If a robot's control fails, its turning waist must be stopped by something on the fixed base. Datum: waist axis and the base's flat iron top; angles from the front.

- A steel lug, 30 mm wide, swings round at 182 mm radius. It reaches down to 26 mm above the base; its carrier clears the base by 52 mm. The waist's turning rim, 165 mm in radius, clears the base by 56 mm all round.
- The lug must meet a polyurethane pad squarely at +156.5° and at −156.5°. Each pad is 44 long, 24 high and 15 mm thick, centred 38 mm up, and held by two M4 screws 20 mm apart.
- Free area: 140 to 275 mm behind the axis, 73 mm to each side. The iron there is 16 mm thick.
- A runaway brings about 465 J, of which a pad takes 95 J. The lug's seat stands 45 kN.
- The part may be spoiled in a crash, but must then be easy to renew.
- Yearly need: 500.

About 370 J is left after the pad, and a rigid post would pass it on as force. So the post has to bend.

Each pad stands on a horn 13 mm thick and 47 mm long, rising from a 14 mm web. The pad's centre is 24 mm above the root, so the horn folds at 235 × 47 × 13² / 4 / 24 ≈ 19 kN, well under 45 kN. The space between the horns is cut clear for them to fold into. By estimate a horn 12 mm thick would absorb about 360 J of the 370 J, 10 J short. Even if the thicker steel can fold only 12/13 as far, one of 13 mm absorbs about 360 × 13 / 12 = 390 J, 20 J over. That margin is thin, so it needs a test.

Mild steel S235 is left soft because it must stretch without cracking. The horns' faces lie 30 mm from the radial lines at ±156.5°: half the lug plus the pad. Two 10 mm dowel holes through the web take the blow; three M8 in an 8 mm foot behind only hold down. At 50 mm high it passes 2 mm under the carrier. It is milled from solid and blackened.

The horns' front ends reach about 6 mm in under the turning rim. At full height there, the post could rise only 6 mm, but its dowels stand 10 mm out of the base, so it could not be renewed with the waist in place. The top 6 mm of each horn is therefore cut back to 167 mm from the waist axis, 2 mm outside the rim. With the lug turned to the front and the pads off, the post rises 12 mm, clears its dowels by 2 mm and comes out to the rear.

The model, in FreeCAD:

```python
"""Stop post. The origin lies on the base's top, 200 mm behind the waist axis; x points to the front and z up."""

import math
import FreeCAD as App
import Part
from FreeCAD import Vector

PITCH = {3: 0.5, 4: 0.7, 5: 0.8, 6: 1, 8: 1.25, 10: 1.5, 12: 1.75}
CLEAR = {3: 3.4, 4: 4.5, 5: 5.5, 6: 6.6, 8: 9, 10: 11, 12: 13.5}
DRILL_POINT = 140
REAM_RUN_OUT = 1.5
DOWEL_FIT = 0.02
TRAVEL = ((-155, 155), (-65, 140), (-110, 75), (-180, 180), (-115, 115), (-360, 360))
OVERRUN = 1.5  # degrees from the end of an axis's travel to its pad
PAD_SIZE, PAD_HOLES, PAD_GRIP = (44, 24, 15), 20, 3.5  # the screw heads lie 9 under the struck face
DOG_R = 182
DOG_SIZE = (26, 30, 30)
POST_X, POST_HIGH, POST_FOOT, POST_ANGLE = (-232, -200, -157), 50, 8, TRAVEL[0][1] + OVERRUN
HORN_THICK, HORN_ROOT, POST_WEB = 13, 2.3, 14  # each pad stands on a horn of mild steel, which bends over in a crash before a casting yields
POST_FLANK = DOG_SIZE[1] / 2 + PAD_SIZE[2]
POST_SCREW_D = 8
POST_SCREWS = ((-17, -44), (-17, 0), (-17, 44))
PAD_SCREW_D, PAD_SCREW_LENGTH = 4, 8
POST_DOWEL_D = 10 + DOWEL_FIT
POST_DOWELS = ((20, -18), (20, 18))


def tapped_hole(d, length, grip, place, way):
    """A blind tapped hole with its drilled end, going into the metal that way."""
    core = round(d - PITCH[d] + 0.01, 1) / 2
    depth = math.ceil(length - grip + 1.5 * PITCH[d] + 0.2)
    drilled = depth + math.ceil(2 * PITCH[d])
    point = core / math.tan(math.radians(DRILL_POINT / 2))
    return [Part.makeCylinder(d / 2, depth, place, way),
            Part.makeCylinder(core, drilled, place, way),
            Part.makeCone(core, 0, point, place + way * drilled, way)]


def post_outline(back, front):
    """Its flanks face the lug squarely where it meets the pads."""
    sin, cos = math.sin(math.radians(POST_ANGLE)), math.cos(math.radians(POST_ANGLE))
    half = [((POST_X[1] + x) * sin + POST_FLANK) / cos for x in (0, front)]
    foot = [(back, half[0]), (back, -half[0])] if back else []
    return [*foot, (0, -half[0]), (front, -half[1]), (front, half[1]), (0, half[0])]


def prism(outline, high):
    points = [Vector(x, y, 0) for x, y in outline]
    return Part.Face(Part.makePolygon(points + points[:1])).extrude(Vector(0, 0, high))


HORN_GAP_R, HORN_GAP = 172, (78, 40)  # the room that a horn bends into
RIM_WAY_R, RIM_WAY_DEEP = 167, 6  # the horns' tops are cut back to this radius, so that the post lifts off its dowels beside the waist's rim
GAP_CORNER = 10

back, front = POST_X[0] - POST_X[1], POST_X[2] - POST_X[1]
waist = Vector(-POST_X[1], 0, 0)
post = prism(post_outline(back, front), POST_FOOT)
post = post.fuse(prism(post_outline(0, front), POST_HIGH)).removeSplitter()

# gaps behind the horns
gap = Part.makeBox(*HORN_GAP, POST_HIGH - POST_WEB, Vector(-HORN_GAP[0] / 2, -HORN_GAP[1] / 2, 0))
gap = gap.makeFillet(GAP_CORNER, [e for e in gap.Edges if e.BoundBox.ZLength > 1])
gap = gap.makeFillet(HORN_ROOT, [e for e in gap.Edges if e.BoundBox.ZMax < 0.01])
flanks = {side: App.Placement(waist, App.Rotation(Vector(0, 0, 1), side * POST_ANGLE)) for side in (1, -1)}
for side, flank in flanks.items():
    seat = Vector(HORN_GAP_R, side * (POST_FLANK + HORN_THICK + HORN_GAP[1] / 2), POST_WEB)
    post = post.cut(gap.transformed((flank * App.Placement(seat, App.Rotation())).toMatrix()))

# on the waist axis
post = post.cut(Part.makeCylinder(RIM_WAY_R, RIM_WAY_DEEP + 1, waist + Vector(0, 0, POST_HIGH - RIM_WAY_DEEP)))

for x, y in POST_SCREWS:
    post = post.cut(Part.makeCylinder(CLEAR[POST_SCREW_D] / 2, POST_FOOT, Vector(x, y, 0)))

for side, flank in flanks.items():
    for x in (-PAD_HOLES / 2, PAD_HOLES / 2):
        place = flank.multVec(Vector(DOG_R + x, side * POST_FLANK, POST_HIGH - PAD_SIZE[1] / 2))
        way = flank.Rotation.multVec(Vector(0, side, 0))
        for tool in tapped_hole(PAD_SCREW_D, PAD_SCREW_LENGTH, PAD_GRIP, place, way):
            post = post.cut(tool)

for x, y in POST_DOWELS:
    post = post.cut(Part.makeCylinder(POST_DOWEL_D / 2, POST_WEB + REAM_RUN_OUT, Vector(x, y, 0)))

result = post.removeSplitter()
Part.show(result)
```
